- Rolls a survey drone; hinged in the right wing's trailing edge.
- Datum: the hinge line, on the wing's upper surface, 42 mm ahead of the trailing edge.
- Bay in the wing: 464 mm long, its front edge 0.5 mm ahead of the hinge.
- The wing's upper surface falls 0.17 mm per mm going aft. Its lower surface is 10.7 mm below the hinge there and rises 0.037 mm per mm. The trailing edge is 2 mm thick.
- Flexible tape on top makes the hinge. Travel: 20 degrees up and down.
- Horn: a tab 3.04 mm thick and 13.8 mm long goes in from below, 8.6 mm behind the hinge, up to 4.9 mm under its level, 171 mm from the bay's inner end.
- Loads: 0.22 N m of air load; up to 53 N from the pushrod, 30 mm below the hinge.
- Sun and drizzle.
- 120 a year.

Weight behind a hinge invites flutter, so I want a light solid that keeps a 2 mm edge straight. Cedar does it at about 40 g, sawn to one section along its whole length and painted against the weather. A hollow built-up surface would save a little but take several parts.

The length is 462 mm, which leaves 1 mm at each end of the bay. The nose stands 0.5 mm behind the hinge line. Below it the wood is bevelled back by 30 degrees, so 20 degrees of droop leaves 10 to spare before it meets the wing.

The horn's slot is 3.2 mm wide and 17 mm long, for glue all round the tab, and its floor is 4.8 mm below the hinge. The section thins toward the rear, so only about 0.7 mm of wood is left over the slot's rear end. The horn must therefore be bonded along its sides, not pushed against that floor.

The part in build123d (millimetres):

```python
"""Right aileron."""

import math
from collections import namedtuple
from build123d import *

UP, DOWN = 1, -1
SKIN = 1
WING = {UP: ((0, 0), (0, 0.045), (0.12, 0.098), (0.42, 0.0986), (0.72, 0.0476)),
        DOWN: ((0, 0), (0, 0.026), (0.06, 0.033), (0.2, 0.0296), (0.3, 0.0259)), "edge": SKIN}
Control = namedtuple("Control", "foil chord start end droop travel horn rod")
AILERON = Control(WING, 42, 270, 732, 4, 20, 440, 70)
HINGE_GAP = 0.5
BEVEL = 30
HORN_SLOT = (7, 24)
HORN_SLOT_W = 3.2
HORN_ROOF = 4.8


def tan(degrees):
    return math.tan(math.radians(degrees))


def middle(pair):
    return (pair[0] + pair[1]) / 2


def run_height(foil, side, ahead, inset=0.0):
    """z of the straight run, so far ahead of the trailing edge."""
    u, h = foil[side][-1]
    slope = h / (1 - u)
    return side * (foil["edge"] + slope * ahead - inset * math.hypot(1, slope))


def strip(corners, length):
    """A bevelled strip from y = 0 to length."""
    with BuildPart() as part:
        with BuildSketch(Plane.XZ):
            Polygon(*corners, align=None)
        extrude(amount=length, dir=(0, 1, 0))
    return part.part


def hinge_point(c):
    return Vector(-c.chord, 0, run_height(c.foil, UP, c.chord))


def run_angle(foil, side):
    u, h = foil[side][-1]
    return math.degrees(math.atan2(h, 1 - u))


def surface_corners(c):
    """Section of a control surface, from its hinge: bevelled below the nose so that it can droop."""
    hinge = hinge_point(c)
    nose = c.chord - HINGE_GAP
    top = run_height(c.foil, UP, nose)
    back = (top - run_height(c.foil, DOWN, nose)) * tan(BEVEL) / (1 + tan(BEVEL) * tan(run_angle(c.foil, DOWN)))
    corners = [(nose, UP), (0, UP), (0, DOWN), (nose - back, DOWN)]
    return [(c.chord - d, run_height(c.foil, side, d) - hinge.Z) for d, side in corners]


def horn_slot(c, hand):
    with BuildSketch() as slot:
        with Locations((middle(HORN_SLOT), hand * (c.horn - c.start))):
            SlotOverall(HORN_SLOT[1] - HORN_SLOT[0], HORN_SLOT_W)
    return slot.sketch


c = AILERON

with BuildPart() as part:
    add(strip(surface_corners(c), c.end - c.start))
    extrude(horn_slot(c, 1).moved(Pos(Z=-HORN_ROOF)), 20, dir=(0, 0, -1), mode=Mode.SUBTRACT)

result = part.part
```
